This is the cutting edge of a sorting grab, the part that wears first. It lies on the outer face of a welded lip 400 mm wide and 12 mm thick.

Take heights from the cutting edge, which touches the ground when the grab stands open. The lip runs from 12 to 122 mm. It has four 13 mm holes at a height of 60 mm, 50 and 150 mm either side of the middle. Just above 122 mm the shell's side plates stand 1 mm proud of the lip's outer face.

The edge grips against a like one on the other shell, with 7.5 kN when just shut and over 27 kN wide open, and takes 5 kN sideways when the driver sweeps rubble. Nothing may stick out of the outer face to catch. Owners change it in the yard with hand tools. Yearly need: 300, plus spares.

Wear decides the material: 12 mm plate of 450 HB, laser cut, then bevelled and countersunk on a mill. It isn't welded, so its hardness stays as delivered and an owner needs no torch.

The blade is 400 mm wide like the lip and 118 mm high. That covers nearly all of the lip and stops 4 mm short of the side plates, so it lies flat.

The inner face is bevelled, 8 mm deep over 14 mm of height. The edge keeps a 4 mm land: thin enough to get under a brick, thick enough not to chip at once.

Four 13 mm holes match the lip. Each is countersunk at 90° to 27 mm on the outer face, so an M12 head sits flush and its nut goes on behind the lip. The countersink goes 7 mm deep, which leaves 5 mm of straight hole under the head.

The part in FreeCAD (millimetres):

```python
"""Blade."""

import FreeCAD as App
import Part
from FreeCAD import Vector

BOLT_HOLE = 13
BLADE_W, BLADE_H, BLADE_T, BLADE_BEVEL = 400, 118, 12, (8, 14)
BLADE_BOLT_Z, BLADE_BOLT_PITCH, COUNTERSINK_D = 60, 100, 27
BLADE_BOLTS = [k * BLADE_BOLT_PITCH for k in (-1.5, -0.5, 0.5, 1.5)]


def make_wear_bar(height, thickness, bevel):
    """A bar with its edge on the x axis and its bevelled inner face on top; bevel: how deep, how wide."""
    corners = [(0, 0), (height, 0), (height, thickness), (bevel[1], thickness), (0, thickness - bevel[0])]
    points = [Vector(-BLADE_W / 2, y, z) for y, z in corners]
    profile = Part.Face(Part.makePolygon(points + points[:1]))
    return profile.extrude(Vector(BLADE_W, 0, 0))


blade = make_wear_bar(BLADE_H, BLADE_T, BLADE_BEVEL)
for x in BLADE_BOLTS:
    base = Vector(x, BLADE_BOLT_Z, 0)
    blade = blade.cut(Part.makeCylinder(BOLT_HOLE / 2, BLADE_T, base))
    # 90 degree countersink, as deep as its radius
    blade = blade.cut(Part.makeCone(COUNTERSINK_D / 2, 0, COUNTERSINK_D / 2, base))

result = blade
Part.show(result)
```
